At a drone's tail one part holds the video antenna's jack and the battery's power socket. From the motors' centre, x is aft, y right, and z up from the lower body plate. It hangs on two columns, 6 mm across and 25 mm tall, at x = 108, y = ±18; cover sleeves ring them from z = 6.5 to 18.5. The body plates under and over them end at x = 113. The jack, with 6.35 mm thread and 8 mm hexagon, seats at (136.5, 0, 20), leans aft 45° and must not turn. The socket's foot centre is at (156, 11.5, -5), leaning forward 18°. Its body is 21 x 10.3 mm and rises 18.5 mm from the foot, through a sheath 24.2 mm long and 5.5 mm high. Plugging in or out takes 40 N along it. A deck lies at z = -20, and blades sweep 127 mm round (160, ±153) above z = 27. Sunlit, 5,000 a year.

The 40 N at the socket, far behind the columns, governs this part. I mould it in ASA, which stands the sun.

Two wings, 3.8 mm thick, go over the columns above and below the cover sleeves, and resist tipping as a couple. Between them runs the pylon's right cheek, 1.8 mm thick and about 21 mm high. Reckoned alone, 38 N x 43 mm over 135 mm³ gives 12 MPa, well below ASA's yield.

The socket sits in a cradle. A floor takes the push, ledges over the sheath take the pull, and a slot takes a cable tie that keeps it in. It stands beside its web, so 40 N x 6.7 mm twists the web by 270 N mm. The web is therefore 2.8 mm thick; at 1.8 mm the stress would be 2.4 times as high. A 2 mm round eases its corner at the pylon, which a test must prove.

The slim pylon is hollow, and its cheeks keep the jack's hexagon from turning, with about 0.2 mm each side. The nut's seat is flat.

The model, in CadQuery:

```python
"""Tail mount. Here z is 60 mm more than in the brief: the lower body plate's top is at FLOOR_Z."""

import math
import cadquery as cq

ARM_Z = 50
ARM_T = 7
PLATE_T = 3
BAY_H = 25
MIDDLE_Z = ARM_Z + ARM_T
FLOOR_Z = MIDDLE_Z + PLATE_T
TOP_Z = FLOOR_Z + BAY_H
SMA_HOLE = 6.5
SMA_HEX = 8
DRAFT = 0.6
ROOT_R = 0.7  # in inside corners, about half a wall
BODY_HALF = 23
TAIL_X = 113
COLUMN_XS = (-102, -59, 47, 108)
COLUMN_Y = 18
SLEEVE_BORE = 6.3
WALL = 1.8
SMA_AT = (136.5, 0, 80)
SMA_LEAN = 45
SMA_PANEL = 2.5
SOCKET_AT = (156, 11.5, 55)
SOCKET_LEAN = 18
SOCKET_H = 18.5
XT90_L = 21
XT90_W = 10.3
SHEATH_L, SHEATH_H, SOCKET_PLAY, SOCKET_TIE_Z, CRADLE_H = 24.2, 5.5, 0.2, 13.2, 11.5
CRADLE_WEB, CRADLE_ROOT_R, CRADLE_ROOT_H = 2.8, 2, 8  # the socket stands beside this web, so plugging in twists it
PYLON_FOOT, PYLON_HALF, PYLON_FRONT, SMA_PANEL_ENDS = 55, 6.2, TAIL_X + 0.3, (-6.5, 10)
LINTEL_Z, PYLON_KNEE = PYLON_FOOT + 12.5, -5.8  # the back wall's lower edge, and where its inside meets the jack's seat
WEB_Y, WING_T, WING_NOSE, WEB_NOSE = PYLON_HALF - WALL, 3.8, 102.8, 105
WING_HALF_PLAN = [(103.2, 20.8), (105.2, 22.8), (114, 22.8), (118.5, PYLON_HALF)]
SMA_PLACE = cq.Location(SMA_AT, (0, 1, 0), SMA_LEAN)
SOCKET_PLACE = cq.Location(SOCKET_AT, (0, 1, 0), -SOCKET_LEAN)
TIE_W = 2.5


def turned(point, degrees):
    c, s = math.cos(math.radians(degrees)), math.sin(math.radians(degrees))
    return point[0] * c - point[1] * s, point[0] * s + point[1] * c


def lean(depth, degrees=DRAFT):
    """How far a drafted face draws in over that depth."""
    return depth * math.tan(math.radians(degrees))


def both_sides(half):
    """A closed outline from its half on +y."""
    return [*half, *((x, -y) for x, y in reversed(half) if y)]


def drafted(workplane, points, depth):
    """A polygon extruded with draft and sharp corners; a negative depth goes against the plane's normal."""
    plane = workplane.plane
    base = cq.Wire.makePolygon([plane.toWorldCoords(p) for p in points], close=True)
    end = base.offset2D(-lean(abs(depth)), "intersection")[0].moved(cq.Location(plane.zDir * depth))
    return cq.Workplane(obj=cq.Solid.makeLoft([base, end]))


def span(x, y, z):
    """A block between the limits given on each axis."""
    return cq.Workplane(origin=(x[0], y[0], z[0])).box(x[1] - x[0], y[1] - y[0], z[1] - z[0], centered=False)


def side(y):
    """A sketch plane (x, z) at y; it faces -y."""
    return cq.Workplane("XZ", origin=(0, y, 0))


COLUMNS = [(x, s * COLUMN_Y) for x in COLUMN_XS for s in (-1, 1)]


def on_panel(out, up):
    """A place (x, z) measured from the seat of the antenna's jack."""
    x, z = turned((out, up), SMA_LEAN)
    return SMA_AT[0] + x, SMA_AT[2] + z


def pylon_room():
    """The hollow of the tail mount, open below and in front. Its cheeks keep the jack's hexagon from turning."""
    (back, knee), bottom, lintel, top = on_panel(0, PYLON_KNEE), 20, LINTEL_Z, 90
    profile = [(PYLON_FRONT, bottom), (back + 3, bottom), (back + 2.5, lintel), (back + 0.2, lintel), (back, knee), on_panel(0, 8.6), (PYLON_FRONT, TOP_Z - WING_T)]
    narrow = SMA_HEX / 2 + 0.1
    cheeks = [(way * (narrow + lean(top - z)), z) for way, z in ((1, top), (-1, top), (-1, bottom), (1, bottom))]
    room = (
        side(0).polyline(profile).close().extrude(PYLON_HALF, both=True)
        .intersect(cq.Workplane("YZ").polyline(cheeks).close().extrude(2 * TAIL_X))
    )
    seat = cq.Plane(SMA_PLACE)

    def along_cheeks(edge):
        center = edge.Center()
        return (
            abs(edge.tangentAt(0.5).y) < 0.1
            and center.z > lintel + 1
            and center.x > PYLON_FRONT + 1
            and abs(seat.toLocalCoords(center).z) > 0.1  # the jack's seat stays flat
        )

    return room.edges().filter(along_cheeks).fillet(ROOT_R)


def socket_cradle():
    """A web with a floor and two side walls. The socket's sheath lies under the walls' ends, which take the pull of unplugging; a cable tie keeps it in."""
    body, sheath, ledge = XT90_L / 2 + SOCKET_PLAY, SHEATH_L / 2 + SOCKET_PLAY, SHEATH_H + SOCKET_PLAY
    face_y, brow = PYLON_HALF - SOCKET_AT[1], SOCKET_TIE_Z + TIE_W / 2 + 0.5
    foot = [(-sheath, -2), (sheath, -2), (sheath + WALL, 0), (sheath + WALL, ledge), (body + WALL, ledge + 2.5), (body + WALL, CRADLE_H)]
    web = [*foot, (XT90_L / 2, CRADLE_H), (XT90_L / 2, brow), (4, brow), (-6, SOCKET_H + 6), (-sheath - 5, SOCKET_H), (-sheath - 5, ledge)]
    cradle = side(face_y).polyline(web).close().extrude(CRADLE_WEB)
    for wall in ([*foot, (body, CRADLE_H), (body, ledge), (sheath, ledge), (sheath, 0), (-sheath, 0)],
                 [(-body - WALL, ledge), (-body, ledge), (-body, CRADLE_H), (-body - WALL, CRADLE_H)]):
        cradle = cradle.union(drafted(side(face_y), wall, -XT90_W))
    return cq.Workplane(obj=cradle.val().moved(SOCKET_PLACE))


def web_root():
    """The cradle's web keeps its full thickness under the pylon's back wall, and meets that wall in a round."""
    front, back, inner = on_panel(0, PYLON_KNEE)[0] + 0.2, on_panel(SMA_PANEL + 0.2, SMA_PANEL_ENDS[0])[0], PYLON_HALF - CRADLE_WEB
    lintel, toe, heel = cq.Workplane(origin=(0, 0, LINTEL_Z)), back + CRADLE_ROOT_R, inner - CRADLE_ROOT_R
    root = drafted(lintel, [(front, inner), (toe, inner), (toe, PYLON_HALF), (front, PYLON_HALF)], -20)
    middle = CRADLE_ROOT_R * math.sqrt(0.5)
    fillet = (
        lintel.moveTo(back - 1, heel)
        .lineTo(back, heel)
        .threePointArc((toe - middle, heel + middle), (toe, inner))
        .lineTo(toe, WEB_Y)
        .lineTo(back - 1, WEB_Y)
        .close()
        .extrude(CRADLE_ROOT_H)
    )
    return root.intersect(socket_cradle()).union(fillet)


def tail_moulding():
    """A slim pylon for the antenna's jack, with the power socket's cradle on its right. Two wings go over the rear columns."""
    low, high = (on_panel(SMA_PANEL + 0.2, up) for up in SMA_PANEL_ENDS)
    profile = [(PYLON_FRONT, PYLON_FOOT), (low[0], PYLON_FOOT), low, high, (PYLON_FRONT, TOP_Z)]
    section = [(y, WING_T / 2 - lean(abs(y - WEB_Y))) for y in (-BODY_HALF, WEB_Y, BODY_HALF)]
    wing = (
        cq.Workplane().polyline([*both_sides(WING_HALF_PLAN), (WING_NOSE, WEB_Y)]).close().extrude(WING_T / 2, both=True)
        .intersect(cq.Workplane("YZ").polyline(both_sides(section)).close().extrude(2 * TAIL_X))
        .cut(cq.Workplane().pushPoints(COLUMNS[-2:]).circle(SLEEVE_BORE / 2).extrude(WING_T, both=True))
    )
    mount = drafted(side(WEB_Y), profile, WEB_Y + PYLON_HALF)
    mount = mount.union(side(WEB_Y).polyline(profile).close().extrude(-WALL))
    # a flat seat for the jack's nut
    mount = mount.cut(cq.Workplane(cq.Plane(SMA_PLACE)).workplane(offset=SMA_PANEL).rect(60, 60).extrude(10))
    for z in (FLOOR_Z + WING_T / 2, TOP_Z - WING_T / 2):
        mount = mount.union(wing.translate((0, 0, z)))
    # The right cheek runs on between the wings, and carries the push of plugging in
    mount = mount.union(span((WEB_NOSE, PYLON_FRONT), (WEB_Y, PYLON_HALF), (FLOOR_Z + WING_T / 2, TOP_Z - WING_T / 2)))
    mount = mount.union(socket_cradle()).cut(pylon_room()).union(web_root())
    tie_place = SOCKET_PLACE * cq.Location((-XT90_L / 2 - 0.8, PYLON_HALF - SOCKET_AT[1], SOCKET_TIE_Z))
    return mount.cut(cq.Workplane(cq.Plane(tie_place)).box(1.6, 2 * CRADLE_WEB + 1, TIE_W + 0.5))


result = tail_moulding().cut(cq.Workplane(cq.Plane(SMA_PLACE)).circle(SMA_HOLE / 2).extrude(SMA_PANEL))
```
